We need 400 a year of the turning shell of a drone motor, which carries the magnets round a fixed stator and the propeller hub on its top. Down from the hub's seat, the datum, a ground shaft of 12.045 mm is pressed in under a 22 mm head that rests on the datum and meets the shaft in a 0.6 mm fillet, a spring washer 0.5 mm high lies on a bearing ring at 8 mm, the coils reach up to 14.5 mm, the magnet ring, 97 mm outside, runs from 18 to 42 mm, and fixed screws below start at 51.8 mm. The hub is held by four M4 screws on a 31 mm circle that reach 6.3 mm below the datum; the part turns at up to 2,800 rpm with 8 N m, takes 200 N of lift and 18 N m of tilt at its centre, and must let cooling air through.

The magnets must run true to the shaft, so I turn this from 6061-T6 bar with the magnet seat and the shaft's bore in one chucking. The vents are milled afterwards.

Lift and tilt go from the hub through the middle of this part into the shaft, so the metal is there: a 44 mm boss, 7.5 mm thick, with a 12 mm bore for the press fit and four tapped holes. The ceiling outside it is 4 mm thick.

The rim only carries magnets. It is 100 mm outside with a 97.06 mm seat, which leaves 1.5 mm of wall, and a step stops the ring at 18 mm. It ends at 48 mm, clear of the fixed screws.

Eight vents leave eight spokes 5 mm wide. At 8 N m each spoke carries 8,000 / 27 / 8 = 37 N, which bends it to about 21 MPa. Their corners are rounded to 3.5 mm for the cutter.

The part in OpenSCAD (millimetres):

```openscad
// Bell. z points up, and the hub's seat, the datum, lies at z = 112.

$fn = 192;
eps = 0.01;

POCKET_CORNER = 3.5;
SHAFT_D = 12;
SHAFT_FILLET = 0.6;
MAGNET_D = 97;
MAGNET_TO = 94;
BELL_D = 100;
BELL_BOTTOM = 64;
BELL_SHOULDER = 100;
BELL_CROWN_D = 86;
BELL_CROWN = 108.5;
BELL_TOP = 112;
BELL_BOSS_D = 44;
BELL_CEILING = 104.5;
VENTS = 8;
VENT_FROM = 27;
VENT_TO = 45.5;
VENT_SPOKE = 5;
HUB_SCREWS = [for (a = [45, 135, 225, 315]) 15.5 * [cos(a), sin(a)]];  // propeller face: four M4 on a 31 mm circle

BELL_MOUTH = SHAFT_FILLET + 0.1;
BELL_OUTSIDE = [
    [BELL_BOSS_D - 1, BELL_TOP],
    [BELL_BOSS_D, BELL_TOP - 0.5],
    [BELL_BOSS_D, BELL_CROWN],
    [BELL_CROWN_D, BELL_CROWN],
    [BELL_D, BELL_SHOULDER],
    [BELL_D, BELL_BOTTOM]
];
BELL_INSIDE = [
    [MAGNET_D + 0.8, BELL_BOTTOM],
    [MAGNET_D + 0.06, BELL_BOTTOM + 1],
    [MAGNET_D + 0.06, MAGNET_TO],
    [MAGNET_D - 2, MAGNET_TO],
    [MAGNET_D - 2, BELL_SHOULDER - 0.5],
    [BELL_CROWN_D - 1, BELL_CEILING],
    [SHAFT_D, BELL_CEILING]
];

// A round piece from its half section (diameter, z).
module about_z(rows) {
    rotate_extrude()
        polygon([for (row = rows) [row[0] / 2, row[1]]]);
}

module bell_vents() {
    offset(r = POCKET_CORNER)
        offset(delta = -POCKET_CORNER)
            difference() {
                circle(VENT_TO);
                circle(VENT_FROM);
                for (i = [0 : VENTS / 2 - 1])
                    rotate(i * 360 / VENTS)
                        square([BELL_D, VENT_SPOKE], center = true);
            }
}

module bell() {
    difference() {
        about_z(concat(BELL_OUTSIDE, BELL_INSIDE, [
            [SHAFT_D, BELL_TOP - BELL_MOUTH],
            [SHAFT_D + 2 * BELL_MOUTH, BELL_TOP]
        ]));
        linear_extrude(BELL_TOP)
            bell_vents();
        for (p = HUB_SCREWS)
            translate(p)
                cylinder(r = 2, h = BELL_TOP + eps);
    }
}

bell();
```
